8,000 a year are needed of a block that fills the end of a busway's side wall and carries the parts that join one section to the next.

Datum: the centre of the space; x outward from the wall, y toward the housing's end, z up.

- Space: wall face at x -11.5, joint cover's face at x +11.5, flanges at z ±62, housing end at y +17.
- Wall: 3 mm thick, with 6.6 mm holes at y 0, z ±51. M6 x 14 screws come through it, on 1.5 mm washers.
- Joint cover: M6 x 12 screws from outside, at the same y and z.
- Guard plate and earth link on the end face: M6 screws at x 0, z ±25, entering up to 11.5 mm.
- A bonding lead needs one M6 thread in the face away from the end.
- Screws are tightened to 9 N m.
- An earth fault passes 9 kA for 1 s through the block.
- Indoors; fitted overhead, so weight counts.

Everything here is threads in flat faces, so I saw the block from an extruded bar of 23 x 34 in 6063-T6 and drill it from four sides. At 122 high it leaves 1 mm to each flange. It is tinned, because bare aluminium's oxide would spoil the earth contact.

The threads at z ±51 run right through. The inner screw enters 14 - 1.5 - 3 = 9.5 mm and the outer one at most 12, so 1.5 mm remains between their tips in 23. One tapped hole thus serves both neighbours.

The end face has two threads 14 deep for screws that enter up to 11.5. The back has one, 10 deep, opposite the lower of them. With 3 mm of drill run-out each, 4 mm of metal still parts the two holes.

Two blind holes of 19, 20 deep, lighten the block by about 30 g. They open toward the wall, which covers them, and leave 3 mm under the joint cover's face. I cut them with a flat-bottomed tool, because the point of a common 118° drill is 5.7 mm long and would break through.

The part in OpenSCAD (millimetres):

```openscad
// End block. Stands between the flanges, either way up; the end plates bear on its +y face, the joint cover on +x. The tapped hole in its back takes a bonding lead's lug.

$fn = 96;

HOUSING_W = 111;
HOUSING_H = 128;
FLANGE_T = 2;
WEB_T = 3;
BAR_W = 55;
TURN_T = 0.125;  // a turn of class B polyester film, or a half-lapped pass of tape
FILM_TURNS = 4;  // of a live bar's sleeve
EDGE_ROOM = 1.5;  // between the insulated bars and each web
BLOCK_L = 34;
BLOCK_GAP = 1;  // to each flange
BLOCK_R = 0.5;
BLOCK_ROWS = 102;  // tapped right through: block screw from inside, joint cover from outside
BLOCK_TAP_L = 14;  // for the plate screws
BOND_TAP_L = 10;  // in the back; a wall parts it from the hole opposite
CHIP_ROOM = 3;  // drilled past a blind thread
MOUTH = 0.5;  // chamfer of tapped holes
HOLLOW_D = 19;  // two lightening holes, which the web covers
HOLLOW_DEPTH = 20;
HOLLOW_PITCH = 21;
HOLLOW_Y = -2;  // midway between the threads from front and back
PLATE_ROWS = 50;  // keeps the guard plate's holes two of its thicknesses from its bend
THREAD = 6;  // of every screw: ISO 261 M6 coarse, class 8.8 or better, tightened to 9 N m
PITCH = 1;
FILM_T = FILM_TURNS * TURN_T;
ROOM_W = BAR_W + 2 * (FILM_T + EDGE_ROOM);
WEB_FACE = ROOM_W / 2 + WEB_T;
BLOCK_W = HOUSING_W / 2 - WEB_FACE;
BLOCK_H = HOUSING_H - 2 * (FLANGE_T + BLOCK_GAP);

core = THREAD - PITCH;
eps = 0.01;

// Chamfer of a hole that goes down from z = 0
module mouth() {
    translate([0, 0, -MOUTH])
        cylinder(h = MOUTH + eps, r1 = THREAD / 2, r2 = THREAD / 2 + MOUTH + eps);
}

// Blind tapped hole, down from z = 0
module blind_tap(depth) {
    mouth();
    translate([0, 0, -depth])
        cylinder(h = depth + eps, d = THREAD);
    translate([0, 0, -depth - CHIP_ROOM])
        cylinder(h = depth + CHIP_ROOM + eps, d = core);
}

// Tapped hole right through the block, along x
module through_tap() {
    rotate([0, 90, 0])
        cylinder(h = BLOCK_W + 2 * eps, d = THREAD, center = true);
    for (side = [-1, 1])
        translate([side * BLOCK_W / 2, 0, 0])
            rotate([0, side * 90, 0])
                mouth();
}

difference() {
    linear_extrude(height = BLOCK_H, center = true)
        offset(r = BLOCK_R)
            square([BLOCK_W - 2 * BLOCK_R, BLOCK_L - 2 * BLOCK_R], center = true);

    for (row = [-1, 1])
        translate([0, 0, row * BLOCK_ROWS / 2])
            through_tap();

    // Plate screws, in the front
    for (row = [-1, 1])
        translate([0, BLOCK_L / 2, row * PLATE_ROWS / 2])
            rotate([-90, 0, 0])
                blind_tap(BLOCK_TAP_L);

    // Bonding lead, in the back
    translate([0, -BLOCK_L / 2, -PLATE_ROWS / 2])
        rotate([90, 0, 0])
            blind_tap(BOND_TAP_L);

    // Lightening holes
    for (row = [-1, 1])
        translate([-BLOCK_W / 2 - eps, HOLLOW_Y, row * HOLLOW_PITCH / 2])
            rotate([0, 90, 0])
                cylinder(h = HOLLOW_DEPTH + eps, d = HOLLOW_D);
}
```
